This is the middle of a welded pipe spool that passes up through a cabinet's roof and carries a temperature sensor, two to a unit and 400 a year. The spool is 234 long overall, with a turned end 60 long and 114.3 in outside diameter welded on at each end; the sensor's weld socket has a 24.8 spigot and a 34 shoulder, and stands 30 out from the pipe. Measured from the spool's lower end, a 10 mm U-bolt grips it at 73 or 91, and the roof's underside is at 141; the liquid is water, with or without glycol, at up to 10 bar and 42 °C, and rust must be kept out of it.

Between the two ends 114 remains, so the part is a 114 length of 304 stainless tube, sawn square for the butt welds. Its 114.3 outside diameter matches the ends.

A 2 mm wall is enough: 10 bar gives a hoop stress of 29 MPa (1 MPa × 114.3 / 4). The grooves for the couplings are in the turned ends, so this piece needs no heavier wall.

One 25 mm hole takes the socket's spigot with 0.2 of play. The socket has to sit between the upper U-bolt position, which ends at 96, and the roof at 141. I put the hole at mid-length, 117 from the spool's end, so the 34 shoulder runs from 100 to 134. In the middle it also comes right whichever end the welder starts from. The spool is passivated after welding.

The model, in CadQuery:

```python
"""Short pipe. z = 0 is the tube's lower sawn end, 60 above the spool's lower end."""

import cadquery as cq

PIPE_D = 114.3
PIPE_WALL = 2
END_L = 60
SPIGOT_D = 24.8
TAPPING = SPIGOT_D + 0.2
ROOF_SPOOL = 234

length = ROOF_SPOOL - 2 * END_L

tapping = (
    cq.Workplane("YZ", origin=(0, 0, length / 2))
    .circle(TAPPING / 2)
    .extrude(PIPE_D)
)

result = (
    cq.Workplane("XY")
    .circle(PIPE_D / 2)
    .circle(PIPE_D / 2 - PIPE_WALL)
    .extrude(length)
    .cut(tapping)
)
```
